- The pressure tube of a double-acting air cylinder, in which the piston slides.
- Datum: one end face. The piston is 26.5 mm long, stops 5.5 mm inside either end, and travels 75.5 mm.
- Piston seals: 50 mm nominal, free lips 50.8 across. An acetal guide ring of 49.9 mm runs on the bore.
- End caps: 49.9 mm spigots, 5 mm long, with an O-ring groove from 2 to 3.9 mm inside the end. Their flat seats are 56 across.
- The caps squeeze the tube with 20 kN, at worst 33 kN.
- 10 bar working, 15 bar proof; short pulses up to 23 bar as the end cushions stop the piston; up to 800 mm/s, greased.
- Light: under 0.2 kg. 20,000 a year.

Travel, piston and two stops add up to the length: 75.5 + 26.5 + 11 = 113 mm.

Drawn 6063-T6 tube, 55 mm outside, starts close to size; it is sawn, faced, chamfered and honed. It weighs about 0.12 kg; the same tube in steel would weigh 0.36 kg. The bore is honed to 50.05 mm, then hard anodised and polished for the seals.

Clamping, not air, loads the 2.475 mm wall hardest. Proof pressure gives 1.5 × 50 / (2 × 2.475) = 15 MPa, and the cushions' pulses 2.3 × 50 / (2 × 2.475) = 23 MPa. The end faces, 237 mm² after their chamfers, see 33,000 / 237 = 139 MPa at worst.

Each mouth opens to 51.55 mm through a 30 degree lead-in. That clears the free seal lip by 0.37 mm a side, so the lip is pressed in gradually. The lead-in is only 1.3 mm long and ends before the cap's O-ring.

The model, in FreeCAD:

```python
"""Barrel."""

import math
import FreeCAD as App
import Part
from FreeCAD import Vector

BORE = 50
STROKE, STROKE_SPARE = 75, 0.5  # sold as 75 +1/0
BREAK = 0.3
SPIGOT_L = 5
PAD_H = 0.5
PISTON_L = 26.5
BARREL_D, BARREL_LEAD, BARREL_LEAD_ANGLE = 55, 1.3, 30  # the mouth is wider than a piston seal's free lip
BARREL_BORE = BORE + 0.05  # as honed; 50 H9 once it is anodised


def tan(degrees):
    return math.tan(math.radians(degrees))


STOP_Z = SPIGOT_L + PAD_H
TRAVEL = STROKE + STROKE_SPARE
BARREL_L = TRAVEL + PISTON_L + 2 * STOP_Z
BARREL_MOUTH = BARREL_BORE + 2 * BARREL_LEAD * tan(BARREL_LEAD_ANGLE)


def half_section(points):
    """The outline (diameter, z) of a round piece or bore, on one side of the z axis."""
    corners = [Vector(d / 2, 0, z) for d, z in points]
    return Part.Face(Part.makePolygon(corners + corners[:1]))


barrel = half_section([
    (BARREL_MOUTH, 0), (BARREL_D - 2 * BREAK, 0), (BARREL_D, BREAK),
    (BARREL_D, BARREL_L - BREAK), (BARREL_D - 2 * BREAK, BARREL_L), (BARREL_MOUTH, BARREL_L),
    (BARREL_BORE, BARREL_L - BARREL_LEAD), (BARREL_BORE, BARREL_LEAD),
]).revolve(Vector(0, 0, 0), Vector(0, 0, 1), 360)

result = barrel
Part.show(result)
```
